Behind a charging inlet's contacts, this part keeps a rubber wire seal pressed in and anchors the cable. Datum: the seal cup's end face, z 0, rearwards negative, y up.
- Cup: three posts for 2.9 mm screws, radius 23.8, at 30°, 150°, 270°.
- Wires: 5.5 mm at (0, 0), (±16, 0); 1.9 mm at (±8, 11.2). They gather into a 15 mm jacket on the axis from z -41.
- A saddle clamps the jacket from below at z -51. It meets this part at y 0, is 28.4 wide and 10 long, and has two 2.9 mm screws 22 apart, reaching 7 mm in.
- A 3.5 mm lamp lead passes above, beyond y 25, and must be tied down about z -29.
- Keep within radius 27.5 at the cup, for a screwdriver, and 18 at the clamp, for a rubber boot.
- Cable pull 100 N rearwards.
- 20,000 a year.

One moulding does both jobs, so cable pull goes straight into the screwed plate. It is PA6-GF30 V0, stiff and insulating beside the live wires.

The plate is 3 mm thick and 54.2 mm across, with holes 1 mm wider than the wires and a bay at the top for the lamp lead.

The arm is a channel with 2.5 mm walls, open downwards over the wires, and one slide forms its inside. It drops from y 20 at the plate to y 10 at the clamp, as the boot narrows. The pull acts about 8.3 mm below the arm's thinnest section: 100 × 8.3 / 38 = 21.8 MPa in bending. The direct pull adds 100 / 86 = 1.2 MPa, which makes about 23 MPa.

The cradle is half of a 14.6 mm throat. Two ribs, 0.6 mm high, bite 0.8 mm into the jacket. The screw holes are 8 mm deep, so the screws do not bottom. Two slots in the arm take the lamp lead's tie.

CAD program (CadQuery, mm):

```python
"""Seal plate. It keeps the wire seal in, and its arm carries the cradle of the cable clamp.

Here z = 0 lies 53 mm in front of the seal cup's end face, so the cup ends at z = -53.
"""

from math import cos, radians, sin, tan
import cadquery as cq

DRAFT = 0.6
PE = (0, 0)
L1 = (-16, 0)
N = (16, 0)
PP = (-8, 11.2)
CP = (8, 11.2)
POWER = [PE, L1, N]
PILOTS = [PP, CP]
SCREW_ANGLE = 30
RETAINER_R = 27.2
CUP_R = 24.8
CUP_END_Z = -53
POST_AT = 23.8
PLATE_T = 3
PLATE_Z = CUP_END_Z - PLATE_T
SCREW_D = 2.9
SCREW_PILOT = 2.5
SCREW_PLAY = 0.3
ARM_FOOT_Y, ARM_EDGE_Y, ARM_WALL, TIE_Z, TIE_PITCH, TIE_SLOT = 20, 4.5, 2.5, -82, 6, (2, 4)
CRADLE_Z = -104
CRADLE_W = 28.4
CRADLE_H = 10
CRADLE_L = 10
SADDLE_PITCH = 22
THROAT_D, THROAT_RIB, RIB_PITCH = 14.6, 0.6, 5
POWER_WIRE = 5.5
PILOT_WIRE = 1.9
LEAD_D = 3.5


def polar(r, angles):
    return [(r * cos(radians(a)), r * sin(radians(a))) for a in angles]


POSTS = polar(POST_AT, range(SCREW_ANGLE, 360, 120))


def channel(width, top):
    """A section of the seal plate's arm."""
    x = width / 2
    foot = x - ARM_WALL
    roof = top - ARM_WALL
    head = foot - (roof - ARM_EDGE_Y) / tan(radians(89))
    return [
        (-x, ARM_EDGE_Y), (-foot, ARM_EDGE_Y), (-head, roof), (head, roof),
        (foot, ARM_EDGE_Y), (x, ARM_EDGE_Y), (x, top), (-x, top),
    ]


def throat():
    """The room of the cable in its clamp; two ribs bite the jacket."""
    r, end, rib = THROAT_D / 2, CRADLE_L / 2, RIB_PITCH / 2
    return (
        cq.Workplane("XZ", origin=(0, 0, CRADLE_Z))
        .moveTo(0, -end)
        .lineTo(r, -end)
        .lineTo(r, -rib - THROAT_RIB)
        .threePointArc((r - THROAT_RIB, -rib), (r, -rib + THROAT_RIB))
        .lineTo(r, rib - THROAT_RIB)
        .threePointArc((r - THROAT_RIB, rib), (r, rib + THROAT_RIB))
        .lineTo(r, end)
        .lineTo(0, end)
        .close()
        .revolve(360, (0, 0), (0, 1))
    )


arm_z = CRADLE_Z + CRADLE_L / 2

# Cradle: the +Y half of a drafted, rounded block
cradle = (
    cq.Workplane("YX", origin=(0, 0, arm_z))
    .placeSketch(cq.Sketch().rect(2 * CRADLE_H, CRADLE_W).vertices().fillet(3))
    .extrude(CRADLE_L, taper=DRAFT)
    .intersect(
        cq.Workplane("XY", origin=(0, 0, CRADLE_Z))
        .box(2 * CRADLE_W, 2 * CRADLE_H, 2 * CRADLE_L, centered=(True, False, True))
    )
    .cut(throat())
)
pilot = cq.Solid.makeCone(SCREW_PILOT / 2, SCREW_PILOT / 2 - 0.1, CRADLE_H - 2)
cradle = cradle.cut(
    cq.Workplane("ZX", origin=(0, 0, CRADLE_Z))
    .pushPoints([(0, -SADDLE_PITCH / 2), (0, SADDLE_PITCH / 2)])
    .eachpoint(lambda loc: pilot.moved(loc), True)
)

arm = (
    cq.Workplane("XY", origin=(0, 0, arm_z))
    .polyline(channel(CRADLE_W, CRADLE_H))
    .close()
    .workplane(offset=PLATE_Z - arm_z)
    .polyline(channel(CRADLE_W + 1, ARM_FOOT_Y))
    .close()
    .loft(ruled=True)
)
# Slots for the tie of the lamp lead, which runs outside the arm
arm = arm.cut(
    cq.Workplane("XY", origin=(0, 0, TIE_Z))
    .rarray(TIE_PITCH, 1, 2, 1)
    .box(TIE_SLOT[0], 2 * ARM_FOOT_Y, TIE_SLOT[1])
)

plate = (
    cq.Workplane("YX", origin=(0, 0, CUP_END_Z))
    .circle(RETAINER_R - 0.1)
    .extrude(PLATE_T, taper=1)
)
holes = (
    cq.Workplane("XY", origin=(0, 0, CUP_END_Z))
    .pushPoints(POWER)
    .circle((POWER_WIRE + 1) / 2)
    .pushPoints(PILOTS)
    .circle((PILOT_WIRE + 1) / 2)
    .pushPoints(POSTS)
    .circle((SCREW_D + SCREW_PLAY) / 2)
    .pushPoints([(0, CUP_R + LEAD_D)])
    .circle(LEAD_D)
    .extrude(-PLATE_T)
)

result = cradle.union(arm).union(plate.cut(holes))
```
